This terminal splits one pole's 250 A between two flexible copper braids that lead to the moving contact arm. A breaker has three poles, so 60,000 are made a year.

Axes: heater screw x = y = 0, the heater's top face z = 0, arm toward +y, mm.

- It sits on the heater's end, 20 wide, which stops at y = 6.5. A screw collar, 8 across and 2 high, stands at the origin.
- Each braid end, 10 wide and 9 long, is welded on a land centred on x = ±19, y = 19.8, z = 8.8, rising at 35° toward +y.
- Steel and brass cheeks at |x| = 12 to 16.7 end at y = -8.
- An 18 mm crossbar turns above, its axis at y = 5, z = 15.
- In the centre pole, steel feet start at y = 14.5 with tops at z = -1. Their 7 mm collars reach z = 1 at x = ±19.5, y = 20.
- Nothing may cut the bare strands.

Each side carries 125 A and needs a flat land for a resistance weld. I fold the terminal from 3 mm copper strip in a progressive die and silver it after brazing. A tang 13 mm wide then carries 125 / (13 × 3) = 3.2 A/mm² and leaves 1.5 mm beside the braid at each edge.

The middle is a flat plate with an 8.4 mm hole that drops over the collar. It lies 3 mm below the crossbar. Its rear edge is only 12 mm wide at the heel and sweeps forward toward the tangs, which keeps it about 2.5 mm clear of the cheeks.

The two tangs bend up at 35°, so each braid leaves in line with its land. They pass under the crossbar and about 1.5 mm over the collars on the steel feet. One part therefore fits all three poles.

The inner bend radius equals the sheet, 3 mm. The tang ends have 1.5 mm corners, and tumbling removes burrs that would cut strands.

The model, in build123d:

```python
"""Braid terminal. Brazed on the heater's end, round its collar. The tangs rise between the crossbar and the steel feet, where a braid would chafe.

Drawn where it lies in the breaker: the heater screw is at x = 0, y = -30, and the heater's top face at z = 22."""

from math import cos, radians, sin, tan
from build123d import *

SEAM = 68
SEAT = 19
PLAY = 0.2
HEATER_T = 3
HEATER_SCREW_U = -30
TERMINAL_T, TERMINAL_L, TERMINAL_HEEL, TERMINAL_SWEEP = 3, 15, 12, 6.5  # its rear edge sweeps forward from the heel, clear of the cheeks
TANG_X, TANG_W, TANG_U, TANG_L, TANG_ANGLE = 19, 13, -17.5, 15.5, 35


def toward(p, length, angle):
    return p[0] + length * cos(radians(angle)), p[1] + length * sin(radians(angle))


NECK_TOP = SEAT + HEATER_T
CUT, KEEP = Mode.SUBTRACT, Mode.INTERSECT


def outline(*corners):
    """A polygon; a corner's third number is its radius."""
    with BuildSketch(mode=Mode.PRIVATE) as sketch:
        Polygon(*[c[:2] for c in corners], align=None)
        for x, y, radius in (c for c in corners if len(c) == 3):
            fillet(sketch.vertices().sort_by_distance((x, y, 0))[0], radius)
    face = sketch.face()
    return add(face if face.normal_at().Z > 0 else -face)


def holes(d, *places):
    with Locations(*places):
        Circle(d / 2, mode=CUT)


TANG_ROOT = (TANG_U, NECK_TOP)

t, inner, outer = TERMINAL_T, TANG_X - TANG_W / 2, TANG_X + TANG_W / 2
rear, front, tip = HEATER_SCREW_U - TERMINAL_L / 2, HEATER_SCREW_U + TERMINAL_L / 2, toward(TANG_ROOT, TANG_L, TANG_ANGLE)
with BuildPart() as terminal:
    with BuildSketch(Plane.YZ):
        outline((rear, NECK_TOP), (*TANG_ROOT, 2 * t), tip, toward(tip, t, TANG_ANGLE + 90),
                (TANG_U - t * tan(radians(TANG_ANGLE / 2)), NECK_TOP + t, t), (rear, NECK_TOP + t))
    extrude(amount=outer, both=True)
    with BuildSketch():
        side = [(TERMINAL_HEEL / 2, rear, t), (outer, rear + TERMINAL_SWEEP, t), (outer, 0), (inner, 0), (inner, front, t)]
        outline(*side, *[(-x, *rest) for x, *rest in reversed(side)])
        holes(5 + HEATER_T + 2 * PLAY, (0, HEATER_SCREW_U))
    extrude(amount=SEAM, mode=KEEP)
    fillet(terminal.faces().group_by(Axis.Y)[-1].edges().group_by(SortBy.LENGTH)[0], t / 2)

result = terminal.part
```
